- Job: one half of a small robot's gearbox housing; 4,000 a year, indoors.
- Datum: output axle at the joint plane; y towards the motor, z into this half.
- The other half meets it at z = 0. Body: 22.5 mm wide, 9.4 deep, y = -11.2 to 25.8.
- Output journal, 5.5 mm, leaves along z; its 8 mm flange ends at z = 7.85. Load 25 N.
- A fixed 2 mm pin at (0, 11.25) ends at z = 8.2. On it turns a 16.2 mm gear, back at z = 5.0, pushed towards this half by a pinion at y = 18.25 to 19.25.
- Motor: along y on the joint plane, face at y = 25.8; can 20 mm, flats 15 mm apart facing z; nose 6 mm.
- An elastic strap, its window 3.4 mm wide, pulls towards the motor's rear from y = 32.5, outside z = 8.7.
- Mounting: a bracket's pocket grips the body up to y = 7.6; a 2.2 mm screw at (0, -13.7) clamps against a seat at z = 1.3. The body must also take 3 mm bolts at (±8.75, 20), the TT motor pattern.

The housing must locate an axle, a pin and a motor in one piece, so I mould it in ABS with 1.4 mm walls and 0.6° draft. The inside opens towards the joint plane.

The journal runs directly in a 5.7 mm bore. A post holds the pin in a 2.04 mm blind hole and ends 0.05 mm behind the gear. The pinion pushes that gear off centre, so a 1 x 3 mm rib stands at the same height right behind the mesh and stops it tilting.

Half a neck, 1.05 mm thick, wraps the can with 0.1 to 0.15 mm clearance. Outside it is a lug with a barb for the strap; a window beneath lets mould steel form the barb.

Four 1.8 mm pegs align the halves, and two pilot holes take 2 mm tapping screws. The bolt holes taper from 3.4 mm at the joint to 3.2 mm outside, and leave a 0.8 mm side wall. From 3.2 mm at the joint they would narrow to 3.0 mm outside, which leaves a 3 mm bolt no clearance: a hole moulded slightly small would catch it. The bolts pass through both halves, so I ask the other half's designer for the same holes, 3.4 mm at the joint. A 1.3 mm thick tab carries the clamp hole.

CAD program (build123d, mm):

```python
"""Gearbox case. CROWN_Z and GEAR_PIN_Z count z the other way, out of this half."""

from functools import cache
from build123d import *

DRAFT = 0.6
BOX_W, BOX_HALF, BOX_NOSE, BOX_TOP, BOX_WALL, BOX_CORNER, BOX_SHOULDER = 22.5, 9.4, 11.2, 25.8, 1.4, 4.5, 0.7
ROOM_HALF = BOX_HALF - BOX_WALL
NECK_TOP, NECK_R, NECK_FLAT, NECK_WALL = 37, 11.15, 8.7, 1.05
TAB_W, TAB_L, TAB_HALF, TAB_HOLE, TAB_HOLE_Y = 5, 5, 1.3, 2.3, -13.7
LUG_W, LUG_Y, LUG_L, LUG_TOP, BARB_L, BARB_UNDER = 3, 32.5, 2.2, 11.1, 1.2, 9.7
BOLT_HOLES, BOLT_D = [(s * 8.75, 20) for s in (-1, 1)], 3  # TT motor pattern, 17.5 apart
BOX_SCREWS, BOX_PILOT = [(s * 5.7, 23.2) for s in (-1, 1)], 1.6
NOSE_PEGS, TOP_PEGS = [(s * 8.4, -8.4) for s in (-1, 1)], [(s * 9, 23.8) for s in (-1, 1)]
PEG_D, PEG_H = 1.8, 2.5
PIN_SLIP = 2.04
GEAR_PIN_Z = -8.2
SHAFT_BORE = 5.7
MODULE = 0.5
SMALL_TEETH = 15
LARGE_TEETH = 30
GEAR_Y = MODULE * (SMALL_TEETH + LARGE_TEETH) / 2
CROWN_Z = (-5.0, -3.4, 1.3)  # back, face of the disc, end of its pinion
CROWN_R = (7, 8)  # inner and outer end of the teeth
CROWN_FLOAT, NOSE_PLAY = 0.05, 0.03  # over its seat; round the motor's nose
BACKSTOP_T, BACKSTOP_L = 1, 3  # the rib behind the mesh; the crown's gate passes between it and the seat
NOSE_D = 6
TOP = (Align.CENTER, Align.CENTER, Align.MAX)


def turned(profile):
    """A solid of revolution about z from (r, z) corners."""
    with BuildPart() as body:
        with BuildSketch(Plane.XZ):
            Polygon(*profile, align=None)
        revolve(axis=Axis.Z)
    return body.part


def posts(places, d, start, length, draft=DRAFT):
    """Round pins along z that narrow from d at their start."""
    with BuildPart() as pins:
        with BuildSketch(Plane.XY.offset(start)):
            with Locations(*places):
                Circle(d / 2)
        extrude(amount=abs(length), dir=(0, 0, 1 if length > 0 else -1), taper=draft)
    return pins.part


def double_flat(d, flats):
    with BuildSketch() as outline:
        Circle(d / 2)
        Rectangle(d + 1, flats, mode=Mode.INTERSECT)
    return outline.sketch


def box_outline(inset=0.0):
    with BuildSketch() as outline:
        with Locations((0, (BOX_TOP - BOX_NOSE) / 2)):
            Rectangle(BOX_W - 2 * inset, BOX_TOP + BOX_NOSE - 2 * inset)
        fillet(outline.vertices().group_by(Axis.Y)[0], BOX_CORNER - inset)
        if inset < BOX_SHOULDER:
            fillet(outline.vertices().group_by(Axis.Y)[-1], BOX_SHOULDER - inset)
    return outline.sketch


def neck(inset, start, end):
    """Half of the motor's sleeve, along y."""
    with BuildPart() as sleeve:
        with BuildSketch(Plane.XZ.offset(-start)):
            add(double_flat(2 * (NECK_R - inset), 2 * (NECK_FLAT - inset)))
            split(bisect_by=Plane.XZ, keep=Keep.BOTTOM)
        extrude(amount=start - end)
    return sleeve.part


@cache
def gearbox_half():
    """What case and lid share: shell, corner bosses, neck, strap lug and nose tab."""
    with BuildPart() as room:
        extrude(box_outline(BOX_WALL), ROOM_HALF, taper=DRAFT)
        fillet(room.edges().group_by(Axis.Z)[-1], BOX_WALL / 3)
        for places, d in ((BOLT_HOLES, 5.4), (TOP_PEGS, 5.4), (BOX_SCREWS, 4.4), (NOSE_PEGS, 4)):
            add(posts(places, d, ROOM_HALF, -ROOM_HALF), mode=Mode.SUBTRACT)
    with BuildPart() as sleeve:
        add(neck(0, BOX_TOP - 1, NECK_TOP))
        add(neck(NECK_WALL, BOX_TOP - 1, NECK_TOP), mode=Mode.SUBTRACT)
        with BuildSketch():
            Rectangle(2 * BOX_W, 2 * NECK_TOP)
        extrude(amount=BOX_HALF, taper=DRAFT, mode=Mode.INTERSECT)
    with BuildPart() as half:
        extrude(box_outline(), BOX_HALF, taper=DRAFT)
        fillet(half.edges().group_by(Axis.Z)[-1], 0.4)
        add(sleeve.part)
        add(room.part, mode=Mode.SUBTRACT)
        with BuildSketch(Plane.YZ):  # strap lug, with a ramp and a barb
            Polygon((LUG_Y, NECK_FLAT - 0.5), (LUG_Y + LUG_L, NECK_FLAT - 0.5), (LUG_Y + LUG_L, BARB_UNDER), (LUG_Y + 0.6, LUG_TOP),
                    (LUG_Y - BARB_L, LUG_TOP), (LUG_Y - BARB_L, BARB_UNDER), (LUG_Y, BARB_UNDER), align=None)
        extrude(amount=LUG_W / 2, both=True)
        with Locations((0, LUG_Y - BARB_L / 2, BARB_UNDER)):  # window for the steel that forms the barb
            Box(LUG_W, BARB_L, 3, align=TOP, mode=Mode.SUBTRACT)
        with BuildSketch():  # nose tab
            with Locations((0, -BOX_NOSE - TAB_L / 2 + 0.5)):
                RectangleRounded(TAB_W, TAB_L + 1, 0.5)
            with Locations((0, TAB_HOLE_Y)):
                Circle(TAB_HOLE / 2, mode=Mode.SUBTRACT)
        extrude(amount=TAB_HALF)
        with Locations((0, BOX_TOP - BOX_WALL / 2)):  # pilot for the motor's nose
            Cylinder(NOSE_D / 2 + NOSE_PLAY, BOX_WALL + 0.4, rotation=(90, 0, 0), mode=Mode.SUBTRACT)
        add(posts(BOLT_HOLES, BOLT_D + 0.4, 0, BOX_HALF), mode=Mode.SUBTRACT)  # the draft leaves 0.2 of clearance outside
        add(turned([(0, ROOM_HALF), (SHAFT_BORE / 2 + 0.3, ROOM_HALF), (SHAFT_BORE / 2, ROOM_HALF + 0.3), (SHAFT_BORE / 2, BOX_HALF), (0, BOX_HALF)]), mode=Mode.SUBTRACT)
    return half.part


def pin_seat(mouth, floor):
    """A blind hole with its lead-in; the gear pin is shut in between two of them."""
    r = PIN_SLIP / 2
    return Pos(0, GEAR_Y) * turned([(0, mouth), (r + 0.3, mouth), (r, mouth + 0.3), (r, floor), (0, floor)])


seat = -CROWN_Z[0] + CROWN_FLOAT
with BuildPart() as case:
    add(gearbox_half())
    add(posts([(0, GEAR_Y)], 5, ROOM_HALF, seat - ROOM_HALF, draft=2))
    with BuildSketch(Plane.XY.offset(ROOM_HALF)):  # backs the crown gear where the pinion drives it
        with Locations((0, GEAR_Y + CROWN_R[1])):
            Rectangle(BACKSTOP_T, BACKSTOP_L, align=(Align.CENTER, Align.MAX))
    extrude(amount=ROOM_HALF - seat, dir=(0, 0, -1), taper=DRAFT)
    add(pin_seat(seat, -GEAR_PIN_Z), mode=Mode.SUBTRACT)
    add(posts(BOX_SCREWS, BOX_PILOT + 0.1, 0, ROOM_HALF), mode=Mode.SUBTRACT)
    add(posts(NOSE_PEGS + TOP_PEGS, PEG_D, 0, -PEG_H, draft=3))

result = case.part
```
